- Joins one leg of an outdoor circuit breaker to the beam that carries its poles.
- Datum: middle of the bolt pattern; x along the beam, y across it.
- Above: the beam's flat underside, with four 18 mm holes at x ±70, y ±130 and a 140 mm opening in the middle. Its folded lips lie between y 170 and 200 on both sides.
- Below: a square tube, 120 mm with 4 mm walls, centred at x -40 and welded on. Its foot has a 40 mm drain hole.
- A copper earthing angle lies on the upper face and needs two M12 screws from above, at x +35, y ±20.
- Line pull bends the joint with 6.1 kN·m about x; each leg also carries about 7 kN of weight.
- Decades outdoors, inside the tube as well.
- 600 a year.

The bending pulls on one pair of bolts, 260 mm from the other: 6100/0.26 = 23.5 kN. The bolts stand 70 mm outside the tube's wall, so a plate 230 wide and 15 thick sees 23 500 × 70/8625 = 191 MPa. At 12 mm it would be 298 MPa, too near the yield point of S355. I take 15 mm S355.

The plate is a laser-cut blank, 230 × 380 mm. Its length laps 20 mm over each beam lip, so that pressure reaches the beam's walls. Its width leaves at least 15 mm beside the tube for the weld.

Galvanising after welding protects the tube inside and out. That needs a vent at the top: an 80 mm hole over the tube's middle. The two 12 mm holes are tapped, so the earthing screws need no nuts. Corners are rounded to 10 mm and both rims broken by 0.25 mm for the hands that lift it.

The part in OpenSCAD (millimetres):

```openscad
// Head plate.

$fn = 96;

function grid(xs, ys) = [for (x = xs, y = ys) [x, y]];

LEG_X = 1450;
HEAD_WIDTH = 230;
HEAD_DEPTH = 380;
HEAD_T = 15;
HEAD_X = 1490;
HEAD_CORNER = 10;
HEAD_HOLES = grid([-70, 70], [-130, 130]);
EARTH_PITCH = 40;
BOND_BOLT_X = HEAD_X + 35;
BOND_BOLT_YS = [-EARTH_PITCH / 2, EARTH_PITCH / 2];
EDGE_BREAK = 0.25;  // on cut edges that a hand meets; sheet that is too large to tumble is dressed at the bench
eps = 0.01;

module pane(width, height, corner) {
    hull()
        for (x = [-1, 1], y = [-1, 1])
            translate([x * (width / 2 - corner), y * (height / 2 - corner)])
                circle(r = corner);
}

// Round holes from start to end along z.
module bore(diameter, start, end, at) {
    for (p = at)
        translate([p[0], p[1], start - eps])
            cylinder(d = diameter, h = end - start + 2 * eps);
}

// A rounded plate with its top and bottom outlines chamfered.
module broken_pane(width, height, corner, thickness, edge) {
    hull() {
        translate([0, 0, edge])
            linear_extrude(thickness - 2 * edge)
                pane(width, height, corner);
        linear_extrude(thickness)
            pane(width - 2 * edge, height - 2 * edge, corner - edge);
    }
}

module head_plate() {
    difference() {
        broken_pane(HEAD_WIDTH, HEAD_DEPTH, HEAD_CORNER, HEAD_T, EDGE_BREAK);
        bore(18, 0, HEAD_T, HEAD_HOLES);
        bore(80, 0, HEAD_T, [[LEG_X - HEAD_X, 0]]);  // vents the leg in the zinc bath
        bore(12, 0, HEAD_T, grid([BOND_BOLT_X - HEAD_X], BOND_BOLT_YS));
    }
}

head_plate();
```
